A small glass window shields the lens of a laser welding head from spatter. A welder in gloves must be able to take it out, change it and put it back. This part holds the window. Positions are from the beam's axis and from the flat sealing face above the window.

- Slot in the head: 22 wide, from the sealing face to 5 below it. It is open at the front, 14 from the beam, and closed 11 behind it, with 4.5 mm corner radii.
- The sealing face runs on in front of the slot, to 26 from the beam. Its front edge has a ramp, 1 high at 30 degrees, that leads the seal in.
- Two M3 threads for thumb screws in the front, 13 apart and 9.5 below the sealing face.
- Window: 18 mm across, 2 thick.
- Ring seal on top of the window: 14 x 18, 2.3 high when free, 2.0 when fitted against the sealing face.
- The beam needs a 14 mm clear opening.
- Argon at 0.3 bar beneath; dust must not pass.
- 400 a year.

Window and seal share one 18 mm bore, open at the top, so both go in by hand from the same side. The bore is 3.9 mm deep and ends on a ledge 1 mm thick and 2 mm wide round the 14 mm beam opening. The seal then lies 2.0 mm high between glass and sealing face, squeezed by 0.3 mm.

The slot sets the rest. The drawer is 21.9 mm wide and 4.9 thick, 0.1 mm less than its slot each way. That leaves almost 2 mm of wall beside the window. Its rear corners have a 5 mm radius, which clears the slot's 4.5 mm.

At the front a plate, 3 mm thick and 13.9 high, hangs down over the head's face. It stops the drawer at the right depth and has two 3.4 mm holes for the thumb screws.

Those two alone would give a gloved hand nothing to pull: the plate lies flat on the head, and only its 3 mm edges stand out. So the plate has a third hole, tapped M3 right through, midway between the two. Once both thumb screws are out, one of them, 8 mm long, is turned into it up to its head. That pushes the drawer 5 mm off the head's face, and finger and thumb can take the plate by its sides, which then stand 8 mm out. The screw comes out of this hole again before the drawer is pushed home.

A square rear edge would catch on the way in. The seal meets the sealing face before the drawer reaches its slot, and holds it 0.3 mm too low. The lower rear edge therefore has a chamfer 0.6 mm high and 1 mm long, so that the slot's floor lifts the drawer. It is milled straight across, because the rounded corners curve back and reach the slot when the drawer is already up.

It is milled from a block of 6061-T6, because a thin ledge and an even seal height need true faces, and is anodised black.

The part in build123d (millimetres):

```python
"""Window drawer. z runs up the beam's axis from the nozzle's tip: the sealing face is at z = 128, and the drawer's front looks to -x."""

import math
from collections import namedtuple
from build123d import *

Holes = namedtuple("Holes", "name face points d depth tap pitch sink ream through")
Bore = namedtuple("Bore", "name face centre steps")
Flat = namedtuple("Flat", "name face outline height islands", defaults=[()])
STOCK = 3  # a bore's cutter starts 2 above this height over the face
ISLAND_FILLET = 4.5
PITCH = {3: 0.5, 4: 0.7, 5: 0.8, 6: 1, 8: 1.25, 10: 1.5, 12: 1.75}
CLEARANCE = {3: 3.4, 4: 4.5, 5: 5.5, 6: 6.6, 8: 9, 10: 11, 16: 18}
HEAD_BODY = (-26, 46, -17, 37, 128, 168, 3)  # x, y and z from and to, corner
BEAM_D = 16
HOLDER = (28, 34, 3)
WINDOW_D = 18
WINDOW_T = 2
WINDOW_SEAL = (14, 2)
DRAWER, DRAWER_FRONT, DRAWER_SCREWS, DRAWER_PLAY = (22, 5), (3, 114), [(-6.5, 118.5), (6.5, 118.5)], 0.1  # its slot: wide, high; its front: thick, underside
PULL_SCREW, REAR_CHAMFER = (0, 118.5), (0.6, 1)  # a thumb screw turned in here pushes the drawer out; the chamfer on its lower rear edge: high, long
PLANES = {"X": Plane.YZ, "Y": Plane.XZ, "Z": Plane.XY}
CUT = Mode.SUBTRACT


def outward(face):
    return Vector(*((axis == face[0][1]) * int(face[0][0] + "1") for axis in "XYZ"))


def plane_of(face):
    return PLANES[face[0][1]].offset(-face[1] if face[0][1] == "Y" else face[1])


def raised(face, height):
    return face[0], face[1] + height * int(face[0][0] + "1")


def seat(face, point=(0, 0), turn=0):
    """The place of a part that stands on the face, its z looking out."""
    plane = plane_of(face)
    return Plane(plane.from_local_coords(point), plane.x_dir, outward(face)).location * Rot(0, 0, turn)


def polar(radius, degrees, centre=(0, 0)):
    return centre[0] + radius * math.cos(math.radians(degrees)), centre[1] + radius * math.sin(math.radians(degrees))


def oblong(u0, u1, v0, v1, r):
    return [(u0 + r, v0 + r, r), (u1 - r, v0 + r, r), (u1 - r, v1 - r, r), (u0 + r, v1 - r, r)]


def contour(circles, inset=0, least=1):
    """The face inside a band laid anticlockwise round circles (u, v, r); r < 0 is a hollow, r = 0 a sharp corner."""
    if len(circles) == 1:
        return Face(Wire.make_circle(circles[0][2] - inset, Plane(origin=circles[0][:2])))
    sides = [math.degrees(math.atan2(b[1] - a[1], b[0] - a[0]) - math.acos((a[2] - b[2]) / math.dist(a[:2], b[:2]))) for a, b in zip(circles, circles[1:] + circles[:1])]
    arcs = []
    for k, (u, v, r) in enumerate(circles):
        sweep = (sides[k] - sides[k - 1]) % 360
        sweep -= 360 * (r < 0 or r == 0 and sweep > 180)
        radius = math.copysign(max((r - inset) * math.copysign(1, r), min(least, abs(r))), r) if r else 0
        centre = polar((r - inset - radius) / math.cos(math.radians(sweep / 2)), sides[k - 1] + sweep / 2, (u, v))
        arcs.append([Vector(polar(radius, sides[k - 1] + sweep * share, centre)) for share in (0, 0.5, 1)])
    edges = []
    for arc, following in zip(arcs, arcs[1:] + arcs[:1]):
        if (arc[0] - arc[2]).length > 1e-6:
            edges.append(Edge.make_three_point_arc(*arc))
        edges.append(Edge.make_line(arc[2], following[0]))
    return Face(Wire(edges))


def filleted(points):
    """The circles for contour() of a polygon whose corners (u, v) or (u, v, radius) are given."""
    if sum(a[0] * b[1] - a[1] * b[0] for a, b in zip(points, points[1:] + points[:1])) < 0:
        points = points[::-1]
    circles = []
    for before, (u, v, *r), after in zip(points[-1:] + points, points, points[1:] + points[:1]):
        come, go = (math.degrees(math.atan2(q[1] - p[1], q[0] - p[0])) for p, q in ((before, (u, v)), ((u, v), after)))
        turn = (go - come + 180) % 360 - 180
        radius = math.copysign(r[0], turn) if r else 0
        circles.append((*polar(radius / math.cos(math.radians(turn / 2)), come + turn / 2 + 90, (u, v)), radius))
    return circles


def block(face, circles, height, inset=0, mode=Mode.ADD):
    """Extrudes a contour out of the face."""
    return extrude(plane_of(face) * contour(circles, inset), height, dir=outward(face), mode=mode)


def tapped(name, face, points, d, depth, through=False):
    return Holes(name, face, points, d - PITCH[d], depth, d, PITCH[d], None, False, through)


def drilled(name, face, points, d, depth, sink=None, through=True):
    """sink: (diameter, depth) of a counterbore, or (diameter, 0) of a 90 degree countersink."""
    return Holes(name, face, points, d, depth, 0, 0, sink, False, through)


def drill_depth(holes):
    """To the end of the full diameter."""
    if holes.through is True:
        return holes.depth + 0.5
    return holes.through or holes.depth + (2.5 * holes.pitch if holes.tap else 1.5 * holes.ream)


def hole_profile(holes):
    r, deep = holes.d / 2, drill_depth(holes)
    profile = [(r, -deep), (0, -deep)]
    if holes.tap:
        profile = [(holes.tap / 2, 0.2), (holes.tap / 2, -holes.depth), (r, -holes.depth), *profile]
    elif holes.sink:
        wide, depth = holes.sink[0] / 2, holes.sink[1]
        profile = [(wide, 0.2), (wide, -depth), (r, -(depth or wide - r)), *profile]
    else:
        profile = [(r, 0.2), *profile]
    return [(0, 0.2), *profile]


def bore_profile(bore):
    """Steps are (diameter, depth[, lead-in]); one with a lead-in is a fit."""
    profile, above = [(0, STOCK + 2)], STOCK + 2
    for d, depth, *lead in bore.steps:
        mouth = min(above, 0)
        if lead:
            profile += [(d / 2 + lead[0], above)] * (above > mouth) + [(d / 2 + lead[0], mouth), (d / 2, mouth - lead[0])]
        else:
            profile.append((d / 2, above))
        profile.append((d / 2, -depth))
        above = -depth
    return [*profile, (0, above)]


def flat_sketch(flat):
    """Where an island meets the wall, the corner keeps the cutter's radius."""
    sketch = contour(flat.outline)
    for island in flat.islands:
        sketch = sketch.cut(contour(island)).face()
    if flat.islands:
        sketch = Face(sketch.outer_wire().offset_2d(-ISLAND_FILLET).offset_2d(ISLAND_FILLET), sketch.inner_wires())
    return plane_of(flat.face) * sketch


def cutters(feature):
    if isinstance(feature, Flat):
        return [Solid.extrude(flat_sketch(feature), outward(feature.face) * feature.height)]
    profile, points = (bore_profile(feature), [feature.centre]) if isinstance(feature, Bore) else (hole_profile(feature), feature.points)
    cutter = Solid.revolve(Plane.XZ * contour(filleted(profile)), 360, Axis.Z)
    return [seat(feature.face, point, 7) * cutter for point in points]


def machine(features):
    """Cuts the flats, then the bores, then the holes into the piece that is being built."""
    for kind in (Flat, Bore, Holes):
        if tools := [cutter for feature in features if isinstance(feature, kind) for cutter in cutters(feature)]:
            add(tools, mode=CUT)


DRAWER_FACE, DRAWER_Z = ("-X", -HOLDER[0] / 2), HEAD_BODY[4] - DRAWER[1]
DRAWER_HALF, DRAWER_TOP, DRAWER_OUT = (DRAWER[0] - DRAWER_PLAY) / 2, HEAD_BODY[4] - DRAWER_PLAY, raised(DRAWER_FACE, DRAWER_FRONT[0])
WINDOW_Z = HEAD_BODY[4] - WINDOW_SEAL[1] - WINDOW_T
DRAWER_FRONT_OUTLINE = oblong(DRAWER_OUT[1], DRAWER_FACE[1], -DRAWER_HALF, DRAWER_HALF, 1)
DRAWER_OUTLINE = filleted([(DRAWER_OUT[1], -DRAWER_HALF, 1), (DRAWER_HALF, -DRAWER_HALF, 5), (DRAWER_HALF, DRAWER_HALF, 5), (DRAWER_OUT[1], DRAWER_HALF, 1)])
DRAWER_CUTS = [Bore("window", ("+Z", DRAWER_TOP), (0, 0), [(WINDOW_D, DRAWER_TOP - WINDOW_Z, 0.3), (BEAM_D - 2, DRAWER[1] + 0.5)]),
               drilled("screws", DRAWER_OUT, DRAWER_SCREWS, CLEARANCE[3], DRAWER_FRONT[0]),
               tapped("pull screw", DRAWER_OUT, [PULL_SCREW], 3, DRAWER_FRONT[0], through=True)]
CHAMFER_OUTLINE = filleted([(DRAWER_HALF + a * REAR_CHAMFER[1], DRAWER_Z + b * REAR_CHAMFER[0]) for a, b in ((-2, -1), (1, -1), (1, 2))])  # the cutter's, which reaches past the edge

with BuildPart() as drawer:
    block(("+Z", DRAWER_Z), DRAWER_OUTLINE, DRAWER_TOP - DRAWER_Z)
    block(("-Z", DRAWER_Z), DRAWER_FRONT_OUTLINE, DRAWER_Z - DRAWER_FRONT[1])
    machine(DRAWER_CUTS)
    block(("+Y", -DRAWER[0] / 2), CHAMFER_OUTLINE, DRAWER[0], mode=CUT)  # here the slot's floor lifts the drawer against its seal

result = drawer.part
```
